The arm of a small drone is a shell open from below, and this piece closes it. Take the flat rim of the arm as height zero and its hinge axis as the origin. The rim is 14 mm wide as far as 22, widens to 22 at 31.5, and ends in a circle of radius 14.4 about 40. Round the hinge the arm has a ring, up to 19.6 across, that reaches 2.2 below the rim; a notch in it, 1.7 wide, lies on the centreline toward the motor. The arm has bosses at 16 on the centreline and at 40, 12.2 either side, which may take screws or pegs; the first ends 0.4 above the rim, the other two level with it. A motor 8.5 across stands at 30.55 and ends 3.1 below the rim, with leads that bend under it and air that must get out. A round lamp dome, 21.2 across and notched to clear the motor, hangs through the piece at 40. Four thin leads enter the hinge at 7.9 and must stay 2 above a post whose top is at +0.3. It has to stay on in a 1 m fall, yet come off for a new motor. We use 400,000 a year.

The tray is 2.2 mm deep with 1.1 walls, moulded in ABS and parted at its rim. The motor is too long for that depth, so a round cup, about 14 across, drops 7 below the rim. It leaves 2.8 under the motor for the bend of the leads. Two small stops stand 0.2 below the motor's edge and catch it if it slips, and a slot in the cup lets air out.

One screw at 16 holds the neck. A second at the far end would cost bench time, so two pegs, 1.6 across, rise 3.4 above the rim and are pressed into the arm's bosses. They also locate the dome, and let the cover be prised off. Their grip will fall as the plastic relaxes, so the 1 m fall must be tested on aged parts.

A rib 1.2 wide rises to 2.3 above the rim near the hinge, and so holds the leads 2 above the post.

The part in CadQuery (millimetres):

```python
"""Arm cover. The hinge axis is at x = y = 0, and the arm's rim, the brief's height zero, at z = 48.1."""

import math
import cadquery as cq

WALL = 1.1
THIN = 1.0
DRAFT = 0.75
SHUT_OFF = 3.5
ARM_LENGTH = 40
CLEAR = 1.9
HEAD_ROOM = 3.5
SEAM = 52
ARM_UNDER = 45.9
ARM_RIM = 48.1
ARM_TOP = 55
ARM_HALF = 7
FLARE = (22, 31.5, 11)
FLARE_R = 25
CAM_R = 9.7
POD_R = 14.4
POD_DECK = 66
DOME_R = 10.6
PEG_D = 1.6
PEG_R = 12.2
PEG_TOP = 51.5
COVER_SCREW_U, COVER_SEAT, COVER_EDGE = 16, 47.5, 1.8
MOTOR_LEAD = 0.9
LIGHT_LEAD = 0.7
LEAD_REST_U, LEAD_REST_W, LEAD_REST_TOP = 7.9, 1.2, SEAM - MOTOR_LEAD - LIGHT_LEAD  # a rib that shuts the notch in the arm's hinge ring under the leads
MODULE = 0.3
PINION_TEETH = 10
GEAR_TEETH = 53
CENTRES = MODULE * (PINION_TEETH + GEAR_TEETH) / 2
MOTOR_D = 8.5
MOTOR_L = 20
MOTOR_U = ARM_LENGTH - CENTRES
MOTOR_Z = POD_DECK - THIN
CUP_VENT = (-3.7, 1.4, 4.4)
CUP_U, CUP_D, CUP_UNDER, CUP_EDGE = MOTOR_U - 1, 13.4, 41.1, 2.5  # the cover's cup under the motor's tail


def polar(radius, angle):
    return radius * math.cos(math.radians(angle)), radius * math.sin(math.radians(angle))


def lean(height, draft=DRAFT):
    return abs(height) * math.tan(math.radians(draft))


def inset(points, by):
    """A polygon with each side moved inward."""
    pairs = list(zip(points, points[1:] + points[:1]))
    turn = math.copysign(1, sum(a[0] * b[1] - a[1] * b[0] for a, b in pairs))
    normals = [cq.Vector(a[1] - b[1], b[0] - a[0], 0).normalized() * turn for a, b in pairs]
    moved = [cq.Vector(p[0], p[1], 0) + (m + n) * (by / (1 + m.dot(n))) for p, m, n in zip(points, normals[-1:] + normals, normals)]
    return [(p.x, p.y) for p in moved]


def slab(x0, x1, y0, y1, root, tip):
    """A drafted rib that has the given outline at its tip, and grows toward its root."""
    grow = 2 * lean(tip - root)
    return (
        cq.Workplane("XY", origin=((x0 + x1) / 2, (y0 + y1) / 2, root))
        .rect(x1 - x0 + grow, y1 - y0 + grow)
        .workplane(offset=tip - root)
        .rect(x1 - x0, y1 - y0)
        .loft(ruled=True)
    )


def post(d, root, tip, draft=DRAFT):
    """A boss or a core pin: d across at its tip, and thicker toward its root."""
    cone = cq.Solid.makeCone(
        d / 2 + lean(tip - root, draft), d / 2, abs(tip - root),
        pnt=cq.Vector(0, 0, root), dir=cq.Vector(0, 0, tip - root),
    )
    return cq.Workplane(obj=cone)


def bore(d, z0, z1):
    return cq.Workplane("XY", origin=(0, 0, z0)).circle(d / 2).extrude(z1 - z0)


def neck_plan(by):
    half = [(0, ARM_HALF), (FLARE[0], ARM_HALF), FLARE[1:], (ARM_LENGTH, FLARE[2])]
    return inset(half + [(u, -v) for u, v in half[::-1]], by)


def motor_cup(wall=0.0):
    """Room for the motor's tail and the bend of its leads."""
    return (
        post(CUP_D - 2 * wall, ARM_RIM - 0.5, CUP_UNDER + wall, SHUT_OFF)
        .translate((CUP_U, 0, 0))
        .faces("<Z").edges().fillet(CUP_EDGE - wall)
    )


def cover_form(wall=0.0):
    under = ARM_UNDER + wall
    height = ARM_RIM - ARM_UNDER
    neck = (
        cq.Workplane("XY", origin=(0, 0, under))
        .polyline(neck_plan(wall)).close()
        .extrude(height)
        .edges("|Z").filter(lambda e: abs(e.Center().x - FLARE[0]) < 1)
        .fillet(FLARE_R + wall)
    )
    pod = bore(2 * (POD_R - wall), under, under + height).translate((ARM_LENGTH, 0, 0))
    return (
        neck.union(pod)
        .faces("<Z").edges().fillet(COVER_EDGE - wall)
        .union(motor_cup(wall))
    )


def dome_hole():
    """It runs on through the cup, where the gap beside the dome lets the motor's air out."""
    return post(2 * DOME_R + 0.05, ARM_RIM, CUP_UNDER - 0.5).translate((ARM_LENGTH, 0, 0))


floor = ARM_UNDER + WALL
cover = (
    cover_form()
    .cut(cover_form(WALL))
    .cut(bore(2 * (CAM_R + 0.3), ARM_UNDER, ARM_RIM))
)
cover = cover.union(
    slab(LEAD_REST_U, COVER_SCREW_U - HEAD_ROOM / 2 - THIN / 2, -LEAD_REST_W / 2, LEAD_REST_W / 2, ARM_UNDER + WALL / 2, LEAD_REST_TOP)
)  # keeps the leads above the hinge post

# sunk screw
screw = (COVER_SCREW_U, 0, 0)
cover = (
    cover.union(post(HEAD_ROOM + 2 * THIN, floor, COVER_SEAT + THIN).translate(screw))
    .cut(post(HEAD_ROOM, ARM_UNDER, COVER_SEAT).translate(screw))
    .cut(bore(CLEAR, ARM_UNDER, ARM_TOP).translate(screw))
)

# pegs that locate the dome and are pressed into the arm
for v in (PEG_R, -PEG_R):
    cover = cover.union(bore(PEG_D, floor - 0.3, PEG_TOP).translate((ARM_LENGTH, v, 0)))
cover = cover.edges(">Z").chamfer(0.25)

# stops under the motor's rim
for u, v in (polar(MOTOR_D / 2, 120), polar(MOTOR_D / 2, -120)):
    cover = cover.union(post(1.3, CUP_UNDER + WALL - 0.3, MOTOR_Z - MOTOR_L - 0.2).translate((MOTOR_U + u, v, 0)))

u, width, length = CUP_VENT
vent = (
    cq.Workplane("XY", origin=(MOTOR_U + u, 0, CUP_UNDER))
    .rect(width, length)
    .extrude(ARM_UNDER - CUP_UNDER)
)
cover = cover.cut(vent).cut(dome_hole())

result = cover
```
